Datum: the top of the seat, heights in mm upward.
- Holds a plastic valve seat down with 3 kN and carries gas from it, in a regulator for ultra-pure gas.
- Seat: 9.6 top face, 2.4 bore. A 1.4 poppet pin rises through it to 9.75.
- Body cavity: 11 diameter up to 1.2, 13 at 2.7, then a cone to 52 at 6.2 and straight up. The outlet hole, 4 wide, opens in the cone 13 off the axis.
- Diaphragm: underside at 10, clamped from above by a ring with a 48 bore. Its middle must be stopped after moving down 0.75.
- Gas must sweep over and under the part; no threads, grease or closed pockets.
- 4,000 a year.

With threads ruled out, the holder becomes a disc trapped at its rim under the diaphragm. It is 316L, turned from bar, with channels and holes milled and the surface electropolished.

The 10.9 mm hub enters the 11 mm pocket and centres the disc. Its 2.5 mm throat backs the seat to within 0.05 mm of the seat's bore, so the plastic lip cannot lift.

The rim reaches 51 mm and its top lies at 10, where the clamp ring bears on it. Inside 48 mm the top is sunk by 0.75 mm, which makes the diaphragm's stop.

Gas leaves the throat through a 4.5 mm gallery around the pin. Four channels, 1.2 mm deep, lead it outward even when the diaphragm lies on the stop. They end in four 4 mm holes, 21 mm off the axis. The underside follows the body's cone with a gap of about 0.9 mm, so returning gas sweeps the cavity on its way to the outlet.

The part in CadQuery (millimetres):

```python
"""Seat holder. The nose lies at z = 0, on top of the seat; names in _Z are heights above the base of the regulator's body, 37 below.
No thread lies in the gas: the clamp ring holds the rim, and the disc, sprung by 0.06, keeps 3 kN on the seat.
Its top stops the diaphragm; the channels lead the gas out to the holes."""

from math import radians, tan
import cadquery as cq

SEAL_Z = 47
LEDGE_Z = 35.5
STROKE = 0.5
PIN_GAP = 0.25
SEAT_H = 1.5
HOLDER_D, HOLDER_RIM_Z, HUB_D, HUB_Z = 51, 44, 10.9, 40.5
THROAT_D, GALLERY_D, GALLERY_H = 2.5, 4.5, 1.8  # the throat's edge backs the seat's lip
CHANNELS, CHANNEL_D, CHANNEL_DEPTH, CHANNEL_L = 4, 4, 1.2, 21
CLAMP_BORE = 48
POINT_ANGLE = 140  # of a carbide drill
STOP_Z = SEAL_Z - PIN_GAP - STROKE
NOSE_Z = LEDGE_Z + SEAT_H


def rims(piece, *places):
    """The round edges at each (diameter, height)."""
    return piece.edges("%CIRCLE").filter(
        lambda e: any(abs(e.radius() - d / 2) + abs(e.Center().z - z) < 0.001 for d, z in places)
    )


hub, rim, stop, top = (z - NOSE_Z for z in (HUB_Z, HOLDER_RIM_Z, STOP_Z, SEAL_Z))
point = (GALLERY_D - THROAT_D) / 2 / tan(radians(POINT_ANGLE / 2))
corners = [
    (THROAT_D, 0),
    (HUB_D, 0),
    (HUB_D, hub),
    (HOLDER_D, rim),
    (HOLDER_D, top),
    (CLAMP_BORE, top),
    (CLAMP_BORE, stop),
    (GALLERY_D, stop),
    (GALLERY_D, GALLERY_H),
    (THROAT_D, GALLERY_H - point),
]
holder = (
    cq.Workplane("XZ")
    .polyline([(d / 2, z) for d, z in corners])
    .close()
    .revolve(360, (0, 0, 0), (0, 1, 0))
)
holder = rims(holder, (CLAMP_BORE, top)).fillet(0.3)
holder = rims(holder, (HUB_D, hub)).fillet(1)
holder = rims(holder, (HUB_D, 0), (HOLDER_D, top), (HOLDER_D, rim)).chamfer(0.3)

holes = (
    cq.Workplane("XY")
    .polarArray(CHANNEL_L, 180 / CHANNELS, 360, CHANNELS)
    .circle(CHANNEL_D / 2)
    .extrude(top)
)
holder = holder.cut(holes)

channel = (
    cq.Workplane("YZ", origin=(0.5, 0, stop - CHANNEL_DEPTH + CHANNEL_D / 2))
    .circle(CHANNEL_D / 2)
    .extrude(CHANNEL_L - 0.5)
)
for i in range(CHANNELS):
    holder = holder.cut(channel.rotate((0, 0, 0), (0, 0, 1), (i + 0.5) * 360 / CHANNELS))

result = holder
```
